A ball screw's two bearings sit in a steel block, their 47 mm outer rings flush with its end face, and this part must keep them in when the screw pushes outward. Normally it carries almost nothing, but if the lift is driven onto its low stop the push reaches 26 kN. From the screw's axis, the block has four M6 threads 32 mm to the sides and 14 up and down, and cable passages begin 25 mm below; a 29.5 mm locknut turns against the inner rings, 11 mm long, and a coupling starts 18 mm from the face. Yearly need: 600.

A flat plate, 82 × 50 × 8, closes the block. Its half height of 25 stops just at the cable passages. The 38 mm bore lets the locknut turn freely and bears on the outer rings only, over a band 4.5 wide.

With 6 mm screw heads on it the 8 mm plate takes 14 of the 18 mm before the coupling.

The fault load is the hard case. If the rings press mainly at the sides, 13 kN acts about 11 mm inside each pair of screws: 143 N m. The two 6 mm strips beside the bore can hold little of it, so the section through two holes must take the rest. It has (50 − 13.2) × 8² / 6 = 393 mm³ and sees up to 364 MPa, just past the yield of S355. A plate has about half as much again in reserve before it folds. I accept that for a rare fault, but plate and screws must be tested at 26 kN. The screws carry more than their quarter of the push: bent at the holes, the plate levers its edges, 9 mm outside them, against the block with up to 143 / 9 = 16 kN a side. Each M6 then pulls up to (13 + 16) / 2 = 14.5 kN. Class 8.8 yields at 12.9 kN, so the screws must be class 12.9, which yields at about 21.7 kN.

Laser cutting and drilling make it, and zinc protects it.

The model, in CadQuery:

```python
"""Bearing cover."""

import cadquery as cq


def four(x, y):
    """The corners of a hole pattern about the origin."""
    return [(i * x, j * y) for i in (-1, 1) for j in (-1, 1)]


CLEAR = {3: 3.4, 4: 4.5, 5: 5.5, 6: 6.6, 8: 9.0}
SHOULDER_BORE = 38
COVER_T, COVER_HOLES = 8, four(32, 14)

result = (
    cq.Workplane("XY")
    .box(82, 50, COVER_T, centered=(True, True, False))
    .edges("|Z")
    .fillet(9)
    .faces(">Z")
    .workplane(origin=(0, 0, COVER_T))
    .hole(SHOULDER_BORE)
    .pushPoints(COVER_HOLES)
    .hole(CLEAR[6])
)
```
